The terminal box of our motor needs a cover that an electrician can remove with a screwdriver. Height zero is the box's rim; plan sizes are from its centre.

- Box: rim 90 mm square, but on one side the cable entry stands out to 45.5 mm. Four tapped corners, 7.5 mm deep, on an 80 mm square take M4 x 14 screws with 0.9 mm lock washers.
- Gasket: soft rubber, 40 Shore A, 1.5 mm thick, to be squeezed to 1.2 mm and no further. It covers 81 to 90.4 mm square, with 19 mm radii at the inner corners, is glued to the cover, and passes inside the screws, leaving a 4 mm radius free round each screw axis.
- Cable fitting: starts at 45.5 mm from the centre, 3 mm below the rim.
- Live studs end 12.7 mm below the rim.
- Up to 30 mm is free above the rim, screw heads included.

It gets hosed at IP55, must be earthed through the box, and should fit whichever way round it is put on. Box and cover are painted. Yearly need: 30,000.

The cover keeps water and fingers out and must itself be earthed, so it is metal: A380, die cast. It is used without machining, since even the screw holes are cast, 4.5 mm at the head and wider below for release.

Round each screw a 7.5 mm collar stands 1.2 mm proud. It meets the box metal to metal, which stops the gasket at 20% squeeze, carries the earth and places the gasket for gluing. The collars' faces and the box's corners under them must therefore be masked from the paint.

The lid is 95 mm square, and its rim hangs 1.6 mm below the box's edge to shed water. A deeper rim would soon meet the cable fitting, 3 mm down. Inside, the rim clears the cable entry by 0.3 mm.

The middle is hollowed to a 2.5 mm roof. The border stays 5.2 mm thick, which keeps it stiff between the screws. With collar and washer the screws pass 5.2 + 1.2 + 0.9 = 7.3 mm and leave 6.7 mm in the thread. All four sides are alike, so it cannot go on wrongly.

The model, in FreeCAD:

```python
"""Lid, the right way up. z = 0 is its lower edge, 1.6 mm below the box's rim."""

from math import radians, tan

import FreeCAD as App
import Part
from FreeCAD import Vector

CORE_DRAFT = 3
GASKET_SET = 1.2
LID_COLLAR_D = 7.5
FLANGE_W = 90
LID_SCREWS = 80
LID_W, LID_H = 95, 8
LID_T, SKIRT_H, LID_ROOM, LID_ROOM_R = 2.5, 2.8, 81, 19


def slope(degrees):
    return tan(radians(degrees))


def rounded_rectangle(z, width, length, radius):
    x, y = width / 2 - radius, length / 2 - radius
    centres = [(x, y), (-x, y), (-x, -y), (x, -y)]
    arcs = [
        Part.makeCircle(radius, Vector(cx, cy, z), Vector(0, 0, 1), 90 * i, 90 * i + 90)
        for i, (cx, cy) in enumerate(centres)
    ]
    edges = []
    for i, arc in enumerate(arcs):
        following = arcs[(i + 1) % 4]
        edges += [arc, Part.makeLine(arc.Vertexes[-1].Point, following.Vertexes[0].Point)]
    return Part.Wire(edges)


def pad(z, width, length, radius, amount, taper, edge):
    """Extrudes a rounded rectangle from a plane; edge rounds its top."""
    inset = amount * slope(taper)
    bottom = rounded_rectangle(z, width, length, radius)
    top = rounded_rectangle(z + amount, width - 2 * inset, length - 2 * inset, radius - inset)
    block = Part.makeLoft([bottom, top], True, True)
    rim = [e for e in block.Edges if e.CenterOfMass.z > z + amount - 0.001]
    return block.makeFillet(edge, rim)


def grid(pitch, z):
    return [Vector(x, y, z) for x in (-pitch / 2, pitch / 2) for y in (-pitch / 2, pitch / 2)]


def boss(location, diameter, height, taper=CORE_DRAFT):
    """A cone that hangs below a location: it widens downward for a screw hole, or with a negative taper narrows for a collar."""
    return Part.makeCone(diameter / 2 + height * slope(taper), diameter / 2, height, location - Vector(0, 0, height))


def collars(z, pitch, diameter):
    """A bare collar round each screw stops the gasket's squeeze at 20% and carries the earth across it."""
    return [boss(p, diameter, GASKET_SET, -CORE_DRAFT) for p in grid(pitch, z)]


lid = pad(0, LID_W, LID_W, 4, LID_H, 2, edge=1.5)
lid = lid.cut(pad(0, FLANGE_W + 1.8, FLANGE_W + 1.8, 3, SKIRT_H, CORE_DRAFT, 0.6))
lid = lid.cut(pad(SKIRT_H, LID_ROOM, LID_ROOM, LID_ROOM_R, LID_H - LID_T - SKIRT_H, 10, 1.5))
lid = lid.multiFuse(collars(SKIRT_H, LID_SCREWS, LID_COLLAR_D)).removeSplitter()
for p in grid(LID_SCREWS, LID_H):
    lid = lid.cut(boss(p, 4.5, LID_H - SKIRT_H + GASKET_SET))

result = lid.removeSplitter()
Part.show(result)
```
